- One of two equal side plates that carry the feed belts under a stack of blanks and slide sideways together.
- Axes: u along the feed, v square to it, in mm.
- Belt wheels, 40 mm across, on M8 shoulder screws: nose (−74, 57), tail (415, 57). A 25 mm roller on a like screw at (−53.2, −11.3).
- Drive shaft, 16 mm, in an 18 mm bush at (130, −135). Its motor has two M5 screws, 26 mm either side along u.
- Flanged ball bushes, 32 mm body, 54 mm flange, at (60, −210) and (292, −210). Spindle nut, 26 mm body, at (118, −210). Each flange has two M5 screws in line along v: 43 mm apart on a bush, 37 mm on the nut.
- M8 tie bolts at (205, −215) and (370, −80). M5 screws of the belt's slide rail at (14, 48), (14, 66) and (345, 57).
- Belt top at v = 80. The front blank's face is at u = 385, and its foot must be held back until it is pulled off.
- Fixed bars lie below v = −265.
- Load: 320 N of blanks. 24 a year.

Everything that must stay in line sits on this plate, so I cut it in one piece: wheels above, slide bushes below, the drive between.

It is 8 mm aluminium 6061. That gives the M8 shoulder screws a full diameter of thread and keeps the carriage light to wind across.

The outline follows the belt's triangle, then widens into a foot from u = 28 to 340 that backs both bush flanges. It ends at v = −245, 20 mm above the fixed bars.

At the mouth a small lip rises 6 mm above the belt, just past the blank's face. It holds the foot of the front blank until the picker pulls the blank over it.

The openings for the bushes and the nut are 0.3 mm larger than their bodies, so the bushes can settle on their rods before their flange screws are tightened. Laser cutting gives the outline and these openings. The 18 mm seat is reamed and the threads are tapped.

The outline and the three large openings alone leave the drive's bush without a seat and sixteen screws and bolts without a hole, and such a plate can't be assembled. So it has these holes too, all right through:

- 18 mm, reamed: (130, −135).
- M8: (−74, 57), (415, 57) and (−53.2, −11.3).
- M5 for the motor: (104, −135) and (156, −135).
- M5 for the slide rail: (14, 48), (14, 66) and (345, 57).
- M5 for the flanges: 21.5 mm above and below each bush's centre, and 18.5 mm above and below the nut's.
- 9 mm, clear for the tie bolts: (205, −215) and (370, −80).

The part in CadQuery (millimetres):

```python
"""Belt plate."""

import cadquery as cq

LEAD_IN = 0.5
MOUTH_U = 385
BLANK_FOOT = 80
MOUTH_LIP = 6
BUSH_D = 32
NUT_D = 26
FEED_PLATE_T = 8
FEED_BELT_T = 3
FEED_PULLEY = 40
FEED_NOSE, FEED_DRIVE, FEED_TAIL = (-74, 57), (130, -135), (415, 57)
FEED_RODS_U, FEED_SPINDLE_U, FEED_RODS_V = (60, 292), 118, -210
SNUB_D = 25
SNUB_ALONG = 62
FEED_RETURN = (cq.Vector(*FEED_DRIVE) - cq.Vector(*FEED_NOSE)).normalized()
SNUB = (
    cq.Vector(*FEED_NOSE)
    + FEED_RETURN * SNUB_ALONG
    + FEED_RETURN.cross(cq.Vector(0, 0, 1)) * ((FEED_PULLEY + SNUB_D) / 2 + FEED_BELT_T)
).toTuple()[:2]

BUSH_SCREWS, NUT_SCREWS, MOTOR_SCREWS = 43, 37, 52
FLANGES = [(u, BUSH_SCREWS) for u in FEED_RODS_U] + [(FEED_SPINDLE_U, NUT_SCREWS)]

(nose, v), tail, foot = FEED_NOSE, FEED_TAIL[0], FEED_RODS_V - 35
top = BLANK_FOOT + MOUTH_LIP  # a lip retains the front blank's foot

# corners (x, y, radius)
corners = [
    (nose - 18, v + 18, 15),
    (nose - 18, v - 18, 15),
    (SNUB[0] - 10, SNUB[1] - 12, 10),
    (SNUB[0] + 45, SNUB[1] - 12, 10),
    (85, -160, 0),
    (28, -175, 5),
    (28, foot, 5),
    (340, foot, 5),
    (tail + 15, -60, 5),
    (tail + 15, v + 18, 15),
    (MOUTH_U + 22, v + 18, 0),
    (MOUTH_U + 12, top, 3),
    (MOUTH_U + 3, top, 2),
    (MOUTH_U - 2.5, v + 18, 0),
]

plate = cq.Workplane("XY").polyline([(x, y) for x, y, _ in corners]).close().extrude(FEED_PLATE_T)
for x, y, r in corners:
    if r:
        plate = plate.edges(cq.selectors.NearestToPointSelector((x, y, FEED_PLATE_T / 2))).fillet(r)

result = (
    plate.faces(">Z")
    .workplane(origin=(0, 0, 0))
    # seats of the spindle's nut and the rods' bushes
    .pushPoints([(FEED_SPINDLE_U, FEED_RODS_V)])
    .hole(NUT_D + 0.3)
    .pushPoints([(u, FEED_RODS_V) for u in FEED_RODS_U])
    .hole(BUSH_D + 0.3)
    # the seat of the drive's bush
    .pushPoints([FEED_DRIVE])
    .cskHole(18, 18 + 2 * LEAD_IN, 90)
    # shoulder screws of the wheels and the roller
    .pushPoints([FEED_NOSE, FEED_TAIL, SNUB])
    .hole(8)
    .pushPoints([(FEED_DRIVE[0] + s * MOTOR_SCREWS / 2, FEED_DRIVE[1]) for s in (-1, 1)])
    .hole(5)
    # the belt's slide rail
    .pushPoints([(14, 48), (14, 66), (345, 57)])
    .hole(5)
    .pushPoints([(u, FEED_RODS_V + s * pitch / 2) for u, pitch in FLANGES for s in (-1, 1)])
    .hole(5)
    # clear for the tie bolts
    .pushPoints([(205, -215), (370, -80)])
    .hole(9)
)
```
